Beginners fly this 28 g quadcopter into walls, so each side gets a bumper that ties its front and rear motor pods together and comes off by hand. From the midpoint between the pods at floor level, 30 mm from the craft's centre line, their axes stand 24 mm fore and aft, with the outer side of each pod turned 24° away from the cross axis; a pod is 8 mm across from z = 11 to 15, slimmer at the foot, with an inner rib 3.35 mm wide reaching 5 mm from the axis, an outer nub 1.1 mm wide with its crest at 4.45 mm radius and z = 12.4, and a stop at z = 15.1. The propellers are 37 mm across with blades between z = 25 and 29, a flat wall must meet the bumper at least 5 mm before a blade, the craft with bumpers must stay within 130 × 115 × 40 mm, and 400,000 are wanted a year.

A bumper should give way and spring back, so it is PP. One injection moulding joins rail, struts and collars.

The rail runs at 26.3 mm radius round each rotor, 7.8 mm clear of the blade tips. It is 1 mm thick and up to 2.8 mm wide. It rises to 34 mm in line with each arm and dips to 27 mm between the rotors. Two struts a pod, about 1.5 mm thick, stand 36° either side of the arm's line. They yield in a hard bump.

Each collar slides up over the foot to the stop. Its wall is 0.75 mm, and the bore is 0.2 mm wider on each side across the arm's line, so that the collar can spring oval while its clip rides over the nub. A pocket then takes the nub, with a 0.3 mm catch. A small ridge at each end gives finger and thumb a hold for pulling it off. The mould's parting follows the struts and half the rail's height.

The part in FreeCAD (millimetres):

```python
"""Guard."""

import FreeCAD as App
import Part
from FreeCAD import Vector
from math import asin, cos, degrees, radians, sin, sqrt, tan

WALL = 1.0
DRAFT = 0.6
PLAY = 0.1
ROTOR_X = 30
ROTOR_Y = 24
ARM_ANGLE = 24
ARM_LOW = 16.6
POD_R = 4
POD_WIDEST_Z = 17
SHOULDER_Z = 15.1
DUCT_R = 5
DUCT_W = 3.35
RAIL = [(72, 30.6, 1.2), (60, 31.5, 1.7), (48, 32.7, 2.3), (36, 33.7, 2.7), (24, 34.1, 2.8), (12, 33.6, 2.6),
        (0, 32.6, 2.2), (-12, 31.5, 1.9), (-24, 30.1, 1.8)]
DIP = [(8.8, 28.9), (4.4, 27.8), (0, 27.3)]
RAIL_R, RAIL_T, DIP_X = 26.3, 1.0, 51.2
STRUT_SPREAD, STRUT_W, STRUT_T, STRUT_BEND = 36, 1.6, 1.5, 5
STRUT = [(4.2, 14.5), (22.9, 20.1), (26.8, 31.6)]
COLLAR_Z, COLLAR_WALL, COLLAR_OVAL, CLIP_R, CLIP_W, WEB_R = 11, 0.75, 0.2, 5.3, 3.4, 6
CLIP_FACE, CLIP_POCKET = 4.15, (0.4, 1.3, 2.4)  # the face that rides over the nub, and the pocket in it that takes the nub
GRIP, GRIP_Z = (0.15, 1.6, 1.2), 12.6  # a ridge on each end of the collar, for finger and thumb
UP = Vector(0, 0, 1)


def polar(r, angle):
    return r * cos(radians(angle)), r * sin(radians(angle))


def pod_r(z):
    """The pod is widest at its parting line, and tapers both ways."""
    return POD_R + 0.02 - abs(z - POD_WIDEST_Z) * tan(radians(DRAFT))


def rounded(x, length, width, radius, z):
    """A rectangle with round corners, that starts at x and is centred on the x axis."""
    right, left, side = x + length - radius, x + radius, width / 2 - radius
    centres = [(right, side), (left, side), (left, -side), (right, -side)]
    arcs = [Part.makeCircle(radius, Vector(cx, cy, z), UP, 90 * i, 90 * i + 90) for i, (cx, cy) in enumerate(centres)]
    lines = [Part.makeLine(a.Vertexes[-1].Point, b.Vertexes[0].Point) for a, b in zip(arcs, arcs[1:] + arcs[:1])]
    return Part.Wire([edge for pair in zip(arcs, lines) for edge in pair])


def tapered(x, length, width, radius, z, height, taper):
    """A rounded block from z to z + height, that narrows on the way if the taper is positive."""
    grow = -abs(height) * tan(radians(taper))
    return Part.makeLoft([rounded(x, length, width, radius, z),
                          rounded(x - grow, length + 2 * grow, width + 2 * grow, radius + grow, z + height)], True, True)


def duct(reach, width, radius, z, height, taper):
    """The rib on the inner side of the pod that the motor's leads climb in."""
    return tapered(-reach, reach, width, radius, z, height, taper)


def rail_strip():
    """The rail's middle surface, between its inner and outer edge: an arc round each rotor, and the dip that joins them."""
    half = [(Vector(*polar(RAIL_R, angle), z) + Vector(0, ROTOR_Y, 0), angle, width) for angle, z, width in RAIL]
    inner = DIP_X - ROTOR_X
    radius = (inner ** 2 + ROTOR_Y ** 2 - RAIL_R ** 2) / (2 * (RAIL_R - inner))
    half += [(Vector(inner + radius - sqrt(radius ** 2 - y ** 2), y, z), -degrees(asin(y / radius)), RAIL[-1][2]) for y, z in DIP]
    whole = half + [(Vector(p.x, -p.y, p.z), -angle, width) for p, angle, width in half[-2::-1]]
    inside = Part.BSplineCurve()
    inside.interpolate([p for p, _, _ in whole])
    outside = Part.BSplineCurve()
    outside.interpolate([p + Vector(*polar(width, angle), 0) for p, angle, width in whole])
    return Part.makeRuledSurface(inside.toShape(), outside.toShape())


GUARD_COLLARS = [App.Placement(Vector(0, side * ROTOR_Y, 0), App.Rotation(UP, side * ARM_ANGLE)) for side in (1, -1)]

# strut
start, corner, end = [Vector(x, 0, z) for x, z in STRUT]
back = (start - corner).normalize()
ahead = (end - corner).normalize()
half_angle = back.getAngle(ahead) / 2
bend_start = corner + back * (STRUT_BEND / tan(half_angle))
bend_end = corner + ahead * (STRUT_BEND / tan(half_angle))
bend_middle = corner + (back + ahead).normalize() * (STRUT_BEND / sin(half_angle) - STRUT_BEND)
spine = Part.Wire([Part.makeLine(start, bend_start),
                   Part.Arc(bend_start, bend_middle, bend_end).toShape(),
                   Part.makeLine(bend_end, end)])
across = Vector(0, 1, 0).cross(back)
section = Part.Ellipse(start - Vector(0, STRUT_W / 2, 0), start + across * (STRUT_T / 2), start)
strut = spine.makePipeShell([Part.Wire([section.toShape()])], True, False)

# bore
profile = [(0, COLLAR_Z), *[(pod_r(z) - 0.02, z) for z in (COLLAR_Z, SHOULDER_Z - 0.4)], (POD_R + 2 * PLAY, SHOULDER_Z + PLAY),
           (POD_R + 2 * PLAY, ARM_LOW), (0, ARM_LOW), (0, COLLAR_Z)]
bore = Part.Face(Part.makePolygon([Vector(x, 0, z) for x, z in profile])).revolve(Vector(0, 0, 0), UP, 360)

# collar
height = SHOULDER_Z - COLLAR_Z
clip = tapered(0, CLIP_R, CLIP_W, 0.7, SHOULDER_Z, -height, DRAFT)
rib = duct(DUCT_R + PLAY + COLLAR_WALL, DUCT_W + 2 * (PLAY + COLLAR_WALL), 1 + COLLAR_WALL, SHOULDER_Z, -height, DRAFT)
rings = [Part.makeCone(pod_r(COLLAR_Z) + COLLAR_WALL, pod_r(SHOULDER_Z) + COLLAR_WALL, height, Vector(0, y, COLLAR_Z))
         for y in (-COLLAR_OVAL, COLLAR_OVAL)]
web = [(0, 0), polar(POD_R, -80), polar(WEB_R, -STRUT_SPREAD - 8), polar(WEB_R, STRUT_SPREAD + 8), polar(POD_R, 80), (0, 0)]
webs = [Part.Face(wire).extrude(Vector(0, 0, -WALL))
        for wire in (Part.makePolygon([Vector(x, y, SHOULDER_Z) for x, y in web]),
                     rounded(0, WEB_R - 0.4, CLIP_W + 2, 1, SHOULDER_Z))]
struts = [strut.rotated(Vector(0, 0, 0), UP, angle) for angle in (-STRUT_SPREAD, STRUT_SPREAD)]
collar = rings[0].multiFuse([rings[1], clip, rib] + webs).removeSplitter()
collar = collar.multiFuse(struts).removeSplitter()
# the bore is wider across, so that the collar can spring oval as its clip rides over the nub
for y in (-COLLAR_OVAL, COLLAR_OVAL):
    collar = collar.cut(bore.translated(Vector(0, y, 0)))
collar = collar.cut(duct(DUCT_R + PLAY / 2, DUCT_W + PLAY, 1, COLLAR_Z, height, -DRAFT))
collar = collar.cut(tapered(0, CLIP_FACE, CLIP_W - 2 * WALL, 0.3, COLLAR_Z, height, -DRAFT))
collar = collar.cut(Part.makeBox(2 * CLIP_POCKET[0], CLIP_POCKET[1], CLIP_POCKET[2],
                                 Vector(CLIP_FACE - CLIP_POCKET[0], -CLIP_POCKET[1] / 2, COLLAR_Z)))
ridges = []
for side, reach in ((1, CLIP_R), (-1, DUCT_R + PLAY + COLLAR_WALL)):
    root = side * (reach - PLAY)
    low = Vector(root, -GRIP[1] / 2, GRIP_Z - GRIP[2] / 2)
    top = Vector(side * (reach + GRIP[0]), -GRIP[1] / 2, GRIP_Z)
    high = Vector(root, -GRIP[1] / 2, GRIP_Z + GRIP[2] / 2)
    ridge = Part.Wire([Part.Arc(low, top, high).toShape(), Part.makeLine(high, low)])
    ridges.append(Part.Face(ridge).extrude(Vector(0, GRIP[1], 0)))
collar = collar.multiFuse(ridges).removeSplitter()

# part
rail = rail_strip().translated(Vector(0, 0, -RAIL_T / 2)).extrude(Vector(0, 0, RAIL_T))
result = rail.multiFuse([collar.transformed(place.toMatrix()) for place in GUARD_COLLARS]).removeSplitter()
Part.show(result)
```
